In a pipette positioner, a level slide hangs on the back of an upright one. The part between them sets their axes at right angles and anchors the spring that lifts the stack.

Datum: x to the right and z up, from the upright slide's cylinder axis; dimensions lie in the seating face.

- Upright slide, in front: its seat is a wall from x = 8.4 to 12.4 and from z = -4.5 to 32.3, the slide's top. M2.5 threads at (10.4, 19.3) and (10.4, 29). Two 2 mm dowels stand out 3 mm at (10.4, 10) and (10.4, 24.2).
- Level slide, behind: a groove 5.04 mm wide and 1.2 mm deep along x at z = 17, from x = -14.2 to 1.8. M2.5 threads at (-12.2, 9.5) and (-12.2, 24.5).
- Spring: hooks on a 2.52 mm post at (4.15, -11.5), 4.3 mm in front of the seating face, and pulls up with 38.4 N.
- A fixed rib passes 0.4 mm in front of the seating face between x = -6.4 and -0.1.
- 10 N at the tool makes up to 1.5 N m here.

One per product, 200 a year.

Squareness should come from the machine and not from the fitter. Two reamed holes of 2.02 mm locate the plate on the dowels, and a 5 x 1 mm tongue on its back enters the level slide's groove. The mill cuts tongue, outline and holes in one set-up, so the right angle is built in. The front stays flat because of the rib passing 0.4 mm away.

The plate is 3 mm of 6061. Where the level slide is screwed on it is 21 mm high, less two screw holes, and 1.5 N m bends it to about 1,500 / 22.8 = 66 MPa. Thicker metal would only add weight to the lifted stack.

For the spring, a tapering leg reaches down to z = -14, with a reamed 2.5 mm hole for the pressed post. The pull acts 5.8 mm in front of the plate's middle: 38.4 x 5.8 = 223 N mm, or about 40 MPa beside the hole.

Four 2.9 mm clearance holes take the M2.5 screws. They only clamp; dowels and tongue do the locating. The finish is black anodising.

The model, in build123d:

```python
"""Link plate. Dowelled on the upright slide's back; its tongue sets the level slide square to that, and its leg holds the lift spring.

y runs to the rear from the upright slide's cylinder axis; the seating face lies at y = 24.2.
"""

from math import radians, tan
from typing import NamedTuple
from build123d import *

PITCH = {2: 0.4, 2.5: 0.45, 3: 0.5, 4: 0.7, 5: 0.8, 8: 1.25}
CLEAR = {2: 2.4, 2.5: 2.9, 3: 3.4}
DOWEL_D = 2
DOWEL_PLAY = 0.02
POINT = tan(radians(31))  # a drill's point, height to radius
Y = Vector(0, 1, 0)
LUG_HALF = 10.5
OUTER_NEAR = 16.3
OUTER_L = 16
WALL_X = (8.4, 12.4)
WALL_Y = 24.2
BAR_X = (-9.2, -0.1)
STAGE_HOLES = (-7.5, 7.5)
STAGE_AT = 18.3
TONGUE_W, TONGUE_T = 5, 1  # each stage sits square on the last by a tongue and groove
LIFT_ANCHOR_Z = -11.5
ANCHOR_D = 2.5
OUTER_FAR = OUTER_NEAR + OUTER_L
SPRING_X = (BAR_X[1] + WALL_X[0]) / 2
LINK_T, X_START, STAGE_Z = 3, -30.5, 17


class Bore(NamedTuple):
    """A hole: plain, tapped, reamed or flat-bottomed. core is the drilled depth of a blind hole, sink its countersink."""
    at: tuple
    along: Vector
    d: float
    depth: float
    kind: str = "drill"
    core: float = 0
    sink: float = 0

    @property
    def drill(self):
        return round({"tap": self.d - PITCH.get(self.d, 0), "ream": self.d - 0.2}.get(self.kind, self.d) * 20) / 20


def section(*corners):
    """The half section of a turned shape, through corners (diameter, z) or (diameter, z, chamfer)."""
    spots = [Vector(c[0] / 2, c[1]) for c in corners]
    points = []
    for k, (corner, spot) in enumerate(zip(corners, spots)):
        beside = (spots[k - 1], spots[(k + 1) % len(spots)])
        points += [spot + (other - spot).normalized() * corner[2] for other in beside] if len(corner) > 2 else [spot]
    with BuildSketch(Plane.XZ) as sketch:
        Polygon(*points, align=None)
    return sketch.sketch


def cut(bores):
    """Sinks these holes into the part being built."""
    for b in bores:
        mouth = [(b.sink + 0.04, 0.02), (b.d, (b.d - b.sink) / 2)] if b.sink else [(b.d, 0.02)]
        floor = [(b.drill, -b.depth)] * (b.core > b.depth) + [(b.drill, -b.core)] * (b.core > b.depth) + [(0, -b.core - b.drill / 2 * POINT)] if b.core else [(0, -b.depth)]
        cutter = Solid.revolve(section((0, 0.02), *mouth, (b.d, -b.depth), *floor).face(), 360, Axis.Z)
        add(facing(b.at, -b.along) * cutter, mode=Mode.SUBTRACT)


def block(x, y, z, mode=Mode.ADD):
    """A box between the pairs x, y and z."""
    with Locations((min(x), min(y), min(z))):
        Box(*(abs(b - a) for a, b in (x, y, z)), align=Align.MIN, mode=mode)


def facing(at, way):
    return Location(Plane(at, z_dir=way))


def half(width):
    return -width / 2, width / 2


LINK_SCREWS, LINK_DOWELS = (19.3, 29), (10, 24.2)
WALL_MID = sum(WALL_X) / 2
LINK_BORES = [*(Bore((X_START + STAGE_AT, WALL_Y, STAGE_Z + z), Y, CLEAR[2.5], LINK_T) for z in STAGE_HOLES), *(Bore((WALL_MID, WALL_Y, z), Y, CLEAR[2.5], LINK_T) for z in LINK_SCREWS),
              *(Bore((WALL_MID, WALL_Y, z), Y, DOWEL_D + DOWEL_PLAY, LINK_T, "ream") for z in LINK_DOWELS), Bore((SPRING_X, WALL_Y, LIFT_ANCHOR_Z), Y, ANCHOR_D, LINK_T, "ream")]

left, right, back = X_START + STAGE_AT - 3, WALL_X[1] + 0.1, WALL_Y + LINK_T
bottom, top, toe = STAGE_Z - LUG_HALF, STAGE_Z + LUG_HALF, LIFT_ANCHOR_Z - 2.5
with BuildPart() as plate:
    with BuildSketch(Plane.XZ.offset(-WALL_Y)):
        Polygon((left, bottom), (-2, bottom), (SPRING_X - 2.5, toe), (SPRING_X + 2.5, toe), (right, bottom), (right, OUTER_FAR), (2, OUTER_FAR), (-4, top), (left, top), align=None)
    extrude(amount=-LINK_T)
    block((X_START + OUTER_NEAR, X_START + OUTER_FAR), (back, back + TONGUE_T), [STAGE_Z + z for z in half(TONGUE_W)])
    cut(LINK_BORES)

result = plate.part
```
